- Closes one end of a steel control box and carries its mains inlet.
- Box end: 100 mm wide, 148 mm high, outer corners rounded to 3 mm. Datum: the lower front corner.
- M3 threads in the box's tabs: (50, 7), (50, 141), (7, 74), (93, 74).
- Fuse holder, 12 mm thread: (30, 109).
- Mains socket, 20 mm thread: (30, 54).
- Strain relief bush for the machine's lead, 14 mm: (30, 17).
- A welded earth stud on the inside: (58, 28).
- The mains lead's plug is screwed on and off by hand. 100 V inside, welding dust outside.
- 200 a year.

Everything here is a hole in a flat plate, so I laser-cut it from 1.5 mm DC01 and leave it unfolded; the box's tabs bring the threads. The outline is the box's own, 100 x 148 mm, with 3 mm corners to follow its bends.

The four screws sit at the middle of each side, so every edge is drawn against the box and little dust gets in. Their holes are 3.6 mm for M3, which takes up the folding errors of the tabs.

The three fittings stand in one line, 30 mm from the front edge. Between socket and bush there remain about 20 mm of plate, enough to stay stiff when the mains lead is pulled. Each of their holes is 0.2 mm over its fitting, so that it still passes after painting.

The plate is a separate, painted piece, so I don't rely on the screws for earthing: the stud gives it its own earth wire.

The model, in CadQuery:

```python
"""Inlet plate. From the lower front corner, X runs to the rear and Y up: the box's y and z. +Z points into the box."""

import cadquery as cq

CLEAR = {3: 3.4, 4: 4.5, 5: 5.5, 6: 6.6, 8: 9, 10: 11}
box_w = 100
box_h = 148
box_t = 1.5
box_screw_in = 7
end_screws = [(box_w / 2, box_screw_in), (box_w / 2, box_h - box_screw_in), (box_screw_in, box_h / 2), (box_w - box_screw_in, box_h / 2)]
inlet_holes = {"fuse": (30, 109, 12), "mains": (30, 54, 20), "lead": (30, 17, 14)}  # y, z, diameter

plate = (
    cq.Workplane("XY")
    .box(box_w, box_h, box_t, centered=False)
    .edges("|Z")
    .fillet(2 * box_t)
    .cut(cq.Workplane("XY").pushPoints(end_screws).circle((CLEAR[3] + 0.2) / 2).extrude(box_t))
)
for y, z, d in inlet_holes.values():
    plate = plate.cut(cq.Workplane("XY").center(y, z).circle((d + 0.2) / 2).extrude(box_t))

result = plate
```
